A robot gets its power by a shore cable of two separate round cores, each 2.8 mm over its soft insulation. They cross the top of a flat aluminium rail at right angles, side by side, on their way to a circuit board. We need something that holds them there, so that a pull on the cable doesn't reach the board's connector.

The rail is 15 mm wide and 2 mm thick. It has two 3.4 mm holes on its centre line, 16 mm apart, and the cores pass midway between them. The rail's underside is free for tools. Expect a steady pull of up to 1.6 N, and splashes. The cable must come off for replacement without damage. One is needed a year.

The cores need a light, even squeeze and a way off again, so this is a small saddle over both, held by an M3 screw and nut at each side. For one piece a year it is sintered in PA12 and used as printed. Nylon also can't short a core whose insulation is nicked.

The saddle is 23 × 7 mm in plan and 5 mm high, with 3.4 mm holes at the rail's 16 mm pitch. The groove underneath is 6.6 mm wide for 5.6 mm of cores and 2.3 mm high, so it presses each 2.8 mm core by 0.5 mm when the saddle sits on the rail. The rail sets the squeeze, not the hand on the screwdriver. The groove's upper corners are rounded by 1 mm. That leaves 2.7 mm of roof over the cores and 3 mm between groove and screw hole.

The part in build123d (millimetres):

```python
"""Front clamp."""

from build123d import *

CLEAR = 3.4
CLAMP_PITCH = 16
CLAMP_W = 7
CLAMP_H = 5
CLAMP_PINCH = 0.5
TETHER_DS = (3.4, 2.8)
core_d = TETHER_DS[1]

with BuildPart() as part:
    with BuildSketch():
        SlotCenterToCenter(CLAMP_PITCH, CLAMP_W)
        with GridLocations(CLAMP_PITCH, 0, 2, 1):
            Circle(CLEAR / 2, mode=Mode.SUBTRACT)
    extrude(amount=CLAMP_H)
    with BuildSketch(Plane.XZ):
        RectangleRounded(2 * (core_d + CLAMP_PINCH), 2 * (core_d - CLAMP_PINCH), 1)
    extrude(amount=CLAMP_W / 2, both=True, mode=Mode.SUBTRACT)

result = part.part
```
